When a lift carriage overruns, rubber buffers stop it at both ends of its travel. Each buffer is 50 mm in diameter, but it meets the end of a carriage cheek that is only 12 mm thick. Please design the piece that completes the landing face.

Measure from the cheek's inner face and its end. The buffer's axis lies 16 mm inboard of the inner face, so 9 mm of the buffer already lands on the cheek. Along the cheek, there is at least 35 mm of steel to either side of the axis. The cheek is welded mild steel, painted afterwards. With the drive still pushing at its peak and the carriage's weight added, one buffer presses with 4 kN. Eight are needed a year.

The missing part of the face is a small ledge, so a plain rectangle of S235 welded flush with the cheek's end is enough. It is laser-cut, 56 × 44 × 12 mm, without holes.

The 56 mm side runs along the cheek and leaves 3 mm beyond the rubber at each side. The buffer reaches 41 mm inboard, and the 44 mm side covers that with another 3 mm.

Taking the whole 4 kN on the pad at the buffer's axis, the bending moment at the cheek is 4000 × 16 = 64 000 N mm. A section 56 wide and 12 thick has a modulus of 1344 mm³, so the stress is 48 MPa, far below the steel's 235 MPa. The part of the buffer on the cheek itself doesn't reduce that: under even pressure it takes 12% of the force, but the rest is centred 18.7 mm out, so the moment is 65 800 N mm and the stress 49 MPa.

The weld has to carry that moment too, and no fillet can stand on the landing face. One along the back alone, with a 4 mm throat, has a modulus of only 149 mm³ and would see about 440 MPa. So before welding, bevel the pad's landing edge at the cheek by 5 mm, then fill the groove and grind it flush, and lay the 4 mm fillet along the back as well. The two seams then work about 10 mm apart, with 6.6 kN on at least 224 mm² each, which is about 30 MPa.

CAD program (FreeCAD, mm):

```python
"""Buffer pad. Lies flush with a cheek's end, so that the buffer meets a flat face.

The origin is the middle of the landing face; x runs along the cheek, whose inner face lies at y = 22.
"""

import FreeCAD as App
import Part
from FreeCAD import Vector

BUFFER_PAD = (56, 44, 12)

w, h, t = BUFFER_PAD

result = Part.makeBox(w, h, t, Vector(-w / 2, -h / 2, 0))
Part.show(result)
```
